This shield closes the drive end of a servo motor and fixes it to an oil-filled gear case. Datum: the mounting face, rearward positive. Angles are seen from the rear, counter-clockwise from the right.

- Gear case: 130 mm square face, pilot 110 h7 reaching to -3 mm, M8 screws on a 145 mm circle at 45 degrees.
- Ball bearing 62 mm outside, from 6 to 22 mm. In front of it, from 4.5 mm, turns the shaft's circlip, 38.6 mm across its lugs. The bearing carries 1,357 N radial and 490 N axial either way.
- A retainer plate behind the bearing has three M5 threads on a 71 mm circle at 30, 150 and 270 degrees. Its screws enter from the oil side, and oil-resistant silicone resin is poured round their heads.
- Oil seal 45 mm outside, 7 mm wide, its front at -3 mm.
- Frame: front end at 13 mm, bore 123 mm for 6 mm, O-ring of 1.5 mm cord. Its outside is 130 mm square, with a 23 mm square scallop at each corner for the M8 heads. M6 tie bolts arrive from behind on a 134 mm circle at 30, 120, 210 and 300 degrees; a 6 mm dowel at 240.
- Stator end turns begin at 28.9 mm.
- Yearly need: 6,000.

At 6,000 a year a die pays for itself, and the ribs, bosses and pockets come free. A380 is cast with 0.6 mm of stock on the faces that are then turned.

The bearing seat stops at 21.7 mm, so the bearing stands 0.3 mm proud and the retainer clamps its ring, not the hub. The hub's wall is 3.5 mm. Between seat and M5 holes 1.7 mm remains. A ledge at least 2 mm wide in front of the outer ring takes forward thrust.

Six ribs, 3 mm at the root, tie the hub to the spigot. The dish steps back behind the pilot, which keeps at least 4 mm of wall at the pilot's root. Cored pockets lighten the 13 mm flange at its corners.

The M5 heads sink into 15 mm recesses and end 0.5 mm below the pilot's face. That leaves about 3 mm round each head for the resin, without which gear oil would pass through the 5.5 mm holes into the motor. The tie bolts thread into the flange. The spigot is 122.9 mm across, with the O-ring groove in it.

The part in CadQuery (millimetres):

```python
"""Front shield."""

import math
import cadquery as cq

STOCK = 0.6                 # on cast faces that are machined
LEAD = 0.5                  # lead-in chamfer
EDGE_BREAK = 0.3            # on the cut edges that a hand meets
SEAT_PLAY = 0.02            # off the pilot; half of it is added to the bearing seat
SPIGOT_PLAY = 0.1           # the spigot in the frame
CLEAR = {2.5: 2.7, 3: 3.4, 4: 4.5, 5: 5.5, 6: 6.6}
PITCH = {2.5: 0.45, 3: 0.5, 4: 0.7, 5: 0.8, 6: 1.0}
SIDE, CORNERS, FLANGE_T, FLANGE_DRAFT = 130, 165, 13, 1.4
PILOT_D, PILOT_H = 110, 3
MOUNT_PCD, MOUNT_D = 145, 9     # for M8 socket heads on DIN 7980 rings, which the scallops clear
RING_D, RING_DEPTH = 90, 0.4
TIE_PCD = 134
TIE_ANGLE = 30
FACE_PCD, FACE_ANGLE, RECESS_D, RECESS_FLOOR = 71, 30, 15, 2.5
SEAL_D, SEAL_W = 45, 7      # ISO 6194 seat for a 30 x 45 x 7 lip seal
FRONT_WALL, HUB_D, WEB_D, ABUT_D = 4, 69, 42.5, 55
FRONT_BEARING, FRONT_BEARING_Z = (30, 62, 16), 6
CLAMP_GAP = 0.3             # the retainer bears on the outer ring, not on the hub; 3 N m on its screws
SPIGOT_L, SPIGOT_WALL = 5, 3.2
ORING_GROOVE_W = 2
ORING_GROOVE_H = 1.15
ORING_LAND = 1.3
RIB_T, RIB_TOP, BOSS_D = 3, 14, 12
HUB_POCKET_R, HUB_POCKET_W, HUB_POCKET_ARC, HUB_POCKET_FLOOR = 27, 3.5, 76, 3      # cored in the thick floor under the bearing, between the screws
POCKETS, POCKET_FLOOR = [(49.3, 42.3, 4.8), (59, 43.5, 6), (60.5, 26.5, 4), (61.3, 19, 3.4)], 3.5       # cored on both sides of each corner: x, y, diameter
OPEN_POCKET = POCKETS[1]        # its mouth lies open in the frame's scallop
DOWEL_L = 10
DOWEL_DRILL = 5.7
DOWEL_SLIP = 6.1
FRONT_REGISTER = 123
RETAINER_Z = FRONT_BEARING_Z + FRONT_BEARING[2]
STOCK_PLANE = cq.Plane((0, 0, -STOCK))       # the parting of the die


def tan(degrees):
    return math.tan(math.radians(degrees))


def polar(radius, degrees):
    return radius * math.cos(math.radians(degrees)), radius * math.sin(math.radians(degrees))


def circle_of(diameter, count, first=0):
    return [polar(diameter / 2, first + 360 * k / count) for k in range(count)]


def corner_places(x, y):
    """Both sides of each corner."""
    return [(i * a, j * b) for a, b in ((x, y), (y, x)) for i, j in ((1, 1), (-1, 1), (-1, -1), (1, -1))]


MOUNT_HOLES = circle_of(MOUNT_PCD, 4, 45)
TIE_HOLES = circle_of(TIE_PCD, 4, TIE_ANGLE)
SPARE_HOLES = circle_of(TIE_PCD, 4, 90 - TIE_ANGLE)
FACE_HOLES = circle_of(FACE_PCD, 3, FACE_ANGLE)
FRONT_DOWEL = SPARE_HOLES[2]
OPEN_POCKETS = corner_places(*OPEN_POCKET[:2])
DOWEL_DEPTH = DOWEL_L / 2 + 0.5


def turned(*corners):
    """A turned shape from half its section: (radius, z) or (radius, z, corner radius)."""
    points = [cq.Vector(r, z) for r, z, *_ in corners]
    path = cq.Workplane("XZ").moveTo(points[0].x, points[0].y)
    for k in range(1, len(corners)):
        point, radius = points[k], sum(corners[k][2:])
        if radius:
            come = (point - points[k - 1]).normalized()
            go = (points[(k + 1) % len(points)] - point).normalized()
            back = radius * math.tan(come.getAngle(go) / 2)
            start, end = point - come * back, point + go * back
            path = path.lineTo(start.x, start.y).tangentArcPoint((end.x, end.y), relative=False)
        else:
            path = path.lineTo(point.x, point.y)
    return path.close().revolve(360, (0, 0, 0), (0, 1, 0))


def at(places, tool):
    """A copy of the tool at each (x, y)."""
    return cq.Workplane("XY").pushPoints(places).eachpoint(lambda place: tool.val().moved(place))


def dowel_hole(d):
    """A blind hole with a drill's point, from z = 0 downward."""
    return turned((0, 0), (d / 2, 0), (d / 2, -DOWEL_DEPTH), (0, -DOWEL_DEPTH - d / 2 / tan(70)))


def cone(d, z0, z1, draft):
    """A cast pin or boss, d across at z0, that narrows toward z1."""
    return turned((0, z0), (d / 2, z0), (d / 2 - abs(z1 - z0) * tan(draft), z1), (0, z1))


def broken_mouth(d, z, side):
    """The edge break of a hole whose mouth is at z, on a face that looks up (side 1) or down (side -1)."""
    end = z - side * 2 * EDGE_BREAK
    return turned((0, z), (d / 2 + EDGE_BREAK, z), (d / 2 - EDGE_BREAK, end), (0, end))


def rims(part, *heights):
    """The outer edges of the widest flat face at each height."""
    edges = []
    for z in heights:
        faces = [face for face in part.faces("|Z").vals() if abs(face.Center().z - z) < 0.01]
        edges += max(faces, key=lambda face: face.BoundingBox().xlen).outerWire().Edges()
    return edges


def rib(r0, r1, root, top):
    """A radial rib along x, RIB_T wide at its root."""
    crest = RIB_T / 2 - abs(top - root) * tan(2)
    return (
        cq.Workplane("YZ", origin=(r0, 0, 0))
        .polyline([(-RIB_T / 2, root), (RIB_T / 2, root), (crest, top), (-crest, top)])
        .close()
        .extrude(r1 - r0)
    )


def spigot_corners(diameter, root):
    """Outside of a shield's spigot with its O-ring groove, from the joint face at root."""
    r, low = (diameter - SPIGOT_PLAY) / 2, diameter / 2 - ORING_GROOVE_H
    steps = [(r, 0), (r, ORING_LAND), (low, ORING_LAND), (low, ORING_LAND + ORING_GROOVE_W), (r, ORING_LAND + ORING_GROOVE_W), (r, SPIGOT_L - LEAD), (r - LEAD, SPIGOT_L)]
    return [(radius, root + z) for radius, z in steps]


FRONT_CORE_Z = FRONT_BEARING_Z + STOCK      # where the two cores of the hub meet
HUB_END = RETAINER_Z - CLAMP_GAP


def hub_pocket():
    """A curved slot across the x axis, that narrows toward its floor."""
    half, wires = HUB_POCKET_ARC / 2, []
    narrow = (FRONT_CORE_Z - HUB_POCKET_FLOOR) * tan(4)
    for z, w in ((FRONT_CORE_Z, HUB_POCKET_W / 2), (HUB_POCKET_FLOOR, HUB_POCKET_W / 2 - narrow)):
        inner, outer = HUB_POCKET_R - w, HUB_POCKET_R + w
        wires.append(
            cq.Workplane("XY", origin=(0, 0, z))
            .moveTo(*polar(outer, -half))
            .threePointArc(polar(outer, 0), polar(outer, half))
            .tangentArcPoint(polar(inner, half), relative=False)
            .threePointArc(polar(inner, 0), polar(inner, -half))
            .tangentArcPoint(polar(outer, -half), relative=False)
            .close()
            .val()
        )
    return cq.Workplane(obj=cq.Solid.makeLoft(wires, True))


def cut_front_shield_cores(casting):
    """What the cover half of the die forms behind the parting: seal bore, screw recesses and their pins."""
    face, seal, web = -PILOT_H - STOCK, SEAL_D / 2 - 0.3, WEB_D / 2 - STOCK
    floor = SEAL_W - PILOT_H - STOCK
    bore = turned((0, face), (seal, face), (seal - 0.45, floor), (web, floor), (web - 0.3, FRONT_CORE_Z), (0, FRONT_CORE_Z))
    pin = CLEAR[5] / 2 - 0.2
    recess = turned((0, face), (RECESS_D / 2 + 0.05, face), (RECESS_D / 2 - 0.4, RECESS_FLOOR, 0.5), (pin, RECESS_FLOOR), (pin - 0.8, HUB_END + STOCK), (0, HUB_END + STOCK))
    return casting.cut(bore).cut(at(FACE_HOLES, recess))


def front_shield_casting():
    face, floor, back = -PILOT_H - STOCK, FRONT_WALL - PILOT_H, FLANGE_T + STOCK
    spigot, spigot_end, hub_end = FRONT_REGISTER / 2 + STOCK, FLANGE_T + SPIGOT_L + STOCK, HUB_END + STOCK
    ring, seat = FRONT_REGISTER / 2 - SPIGOT_WALL, FRONT_BEARING[1] / 2 - STOCK
    knee, shelf = PILOT_D / 2 - FRONT_WALL - 1, FRONT_WALL + 0.5      # the dish steps back, and keeps a full wall round the pilot's root
    casting = (
        cq.Workplane(STOCK_PLANE)
        .rect(SIDE, SIDE)
        .extrude(FLANGE_T + 2 * STOCK, taper=FLANGE_DRAFT)
        .intersect(cone(CORNERS, -STOCK, back, FLANGE_DRAFT))
    )
    # pilot, spigot and the dish between hub and spigot
    casting = (
        casting
        .union(cone(PILOT_D + 2 * STOCK + 0.4, -STOCK, face, 4))
        .union(turned((0, back), (spigot + 0.3, back), (spigot, spigot_end), (0, spigot_end)))
        .cut(turned((0, floor), (knee, floor, 2), (knee + shelf - floor, shelf, 2), (ring - 0.6, shelf, 2), (ring, spigot_end), (0, spigot_end)))
        .union(turned((0, floor - 1), (HUB_D / 2 + 4, floor - 1), (HUB_D / 2 + 4, floor), (HUB_D / 2 + 0.8, floor, 1), (HUB_D / 2, hub_end), (0, hub_end)))
    )
    # ribs, and bosses for the retainer's screws
    for k in range(6):
        casting = casting.union(rib(HUB_D / 2 - 1, ring + 1, floor - 1, RIB_TOP - 1).rotate((0, 0, 0), (0, 0, 1), FACE_ANGLE + 60 * k))
    casting = (
        casting
        .union(at(FACE_HOLES, cone(RECESS_D + 6, floor - 1, RECESS_FLOOR + 3, 8)))
        .union(at(FACE_HOLES, cone(BOSS_D + 0.6, floor, hub_end, 2)))
    )
    # cored pockets, bores and holes
    for x, y, d in POCKETS:
        casting = casting.cut(at(corner_places(x, y), cone(d, back, POCKET_FLOOR, 3)))
    casting = (
        casting
        .cut(at(SPARE_HOLES, cone(DOWEL_DRILL - 0.4, back, POCKET_FLOOR, 3)))
        .cut(turned((0, FRONT_CORE_Z), (seat - 0.7, FRONT_CORE_Z, 0.8), (seat, hub_end), (0, hub_end)))
    )
    for k in range(3):
        casting = casting.cut(hub_pocket().rotate((0, 0, 0), (0, 0, 1), FACE_ANGLE + 60 + 120 * k))
    return (
        cut_front_shield_cores(casting)
        .cut(at(MOUNT_HOLES, cone(MOUNT_D - 0.3, back, -STOCK, 2.6)))
        .cut(at(TIE_HOLES, cone(6 - PITCH[6] - 0.2, back, -STOCK, 2.6)))
    )


def seal_bore_corners():
    r, floor = SEAL_D / 2, SEAL_W - PILOT_H
    return [(r + LEAD, -PILOT_H), (r, LEAD - PILOT_H), (r, floor), (WEB_D / 2, floor)]


def front_seat_corners():
    r, relief = (FRONT_BEARING[1] + SEAT_PLAY / 2) / 2, FRONT_BEARING_Z - 0.4
    return [(r + LEAD, HUB_END), (r, HUB_END - LEAD), (r, FRONT_BEARING_Z), (ABUT_D / 2, FRONT_BEARING_Z), (ABUT_D / 2, relief), (WEB_D / 2, relief)]


def pilot_corners():
    r = (PILOT_D - SEAT_PLAY) / 2
    return [(r - LEAD, -PILOT_H), (r, LEAD - PILOT_H), (r, 0)]


far, spigot_end = CORNERS, FLANGE_T + SPIGOT_L
shield = (
    front_shield_casting()
    # turned front, rear and bores
    .cut(turned((0, -PILOT_H), *pilot_corners(), (far, 0), (far, -10), (0, -10)))
    .cut(turned((far, FLANGE_T), *spigot_corners(FRONT_REGISTER, FLANGE_T), (PILOT_D / 2, spigot_end), (PILOT_D / 2, HUB_END), (0, HUB_END), (0, 30), (far, 30)))
    .cut(turned((0, -PILOT_H), *seal_bore_corners(), *front_seat_corners()[::-1], (0, HUB_END)))
    # ring on the pilot's face
    .cut(turned((RING_D / 2 - RING_DEPTH, -PILOT_H), (RING_D / 2, RING_DEPTH - PILOT_H), (RING_D / 2 + RING_DEPTH, -PILOT_H)))
    .copyWorkplane(cq.Workplane(cq.Plane((0, 0, 0), (1, 0, 0), (0, 0, -1))))
    .pushPoints(MOUNT_HOLES)
    .cskHole(MOUNT_D, MOUNT_D + 2 * LEAD, 90)
    .copyWorkplane(cq.Workplane("XY", origin=(0, 0, HUB_END)))
    .pushPoints(TIE_HOLES)
    .hole(6)
    .pushPoints(FACE_HOLES)
    .hole(CLEAR[5])
    .cut(dowel_hole(DOWEL_SLIP).translate((*FRONT_DOWEL, FLANGE_T)))
)
# edge breaks round the flange, and at the mouths that lie open
shield = shield.newObject(rims(shield, 0, FLANGE_T)).chamfer(EDGE_BREAK)
for places, d, z, side in ((FACE_HOLES, RECESS_D, -PILOT_H, -1), (TIE_HOLES, 6, 0, -1), (MOUNT_HOLES, MOUNT_D, FLANGE_T, 1), (OPEN_POCKETS, OPEN_POCKET[2], FLANGE_T, 1)):
    shield = shield.cut(at(places, broken_mouth(d, z, side)))

result = shield
```
